Each M8 flange bolt that holds an oil cooler core to its cover passes through one of these, and its head clamps on the rear end. The bush sits in a reamed 14 mm hole in a stainless 304 plate. Taking the cover's face as datum, the plate's rear is at 3.8 mm once 0.2 mm has been ground off its front, after furnace brazing. The bush must finish flush with that front. A 24 mm socket needs 25 mm clear round the bolt's axis. Engine vibration adds and removes up to 0.2 kN at each bolt, through heating and cooling between -40 and 150 °C in coolant. A core has four, which makes 80,000 a year.

A bolt through 3.8 mm of plate stretches very little, so slight settling would cost it much of its clamp. The bush raises the grip to 9.8 mm.

It is cold-headed from 304 and pierced, which at 80,000 a year wastes far less metal than turning. The plate's grade expands with it and resists the coolant. The 13.94 mm spigot leaves a 0.03 mm gap on each side for copper braze. An 18 mm shoulder sets its depth from behind and gives the bolt's head its seat, inside the socket's room.

The bore is 9 mm, the medium clearance for M8. The spigot starts 0.2 mm longer and is ground with the plate, so the two end in one face. Small chamfers, 0.2 mm on the finished bush, break the end edges.

The model, in OpenSCAD:

```openscad
// Bolt bush. Its spigot ends flush with the plate's ground front; the bolt's head bears on its back.
// z = 0 is the plate's front before grinding, so the cover's face lies on z = 0.2.

$fn = 96;

BRAZE_PLAY = 0.06;  // on the diameter, in a reamed seat
PLATE = 4;
SKIM = 0.2;  // ground off the face after brazing
BUSH_SEAT_D = 14;
BOLT_HOLE_D = 9;  // ISO 273 medium clearance for M8
BUSH_L = 10;
BUSH_CHAMFER = 0.2;
BUSH_D = 18;  // seats the head of an M8 flange bolt
SPIGOT_D = BUSH_SEAT_D - BRAZE_PLAY;

module bush() {
    rotate_extrude()
        polygon([
            [BOLT_HOLE_D / 2 + BUSH_CHAMFER, SKIM],
            [SPIGOT_D / 2 - BUSH_CHAMFER, SKIM],
            [SPIGOT_D / 2, SKIM + BUSH_CHAMFER],
            [SPIGOT_D / 2, PLATE],
            [BUSH_D / 2, PLATE],
            [BUSH_D / 2, BUSH_L - BUSH_CHAMFER],
            [BUSH_D / 2 - BUSH_CHAMFER, BUSH_L],
            [BOLT_HOLE_D / 2 + BUSH_CHAMFER, BUSH_L],
            [BOLT_HOLE_D / 2, BUSH_L - BUSH_CHAMFER],
            [BOLT_HOLE_D / 2, SKIM + BUSH_CHAMFER]
        ]);
}

bush();
```
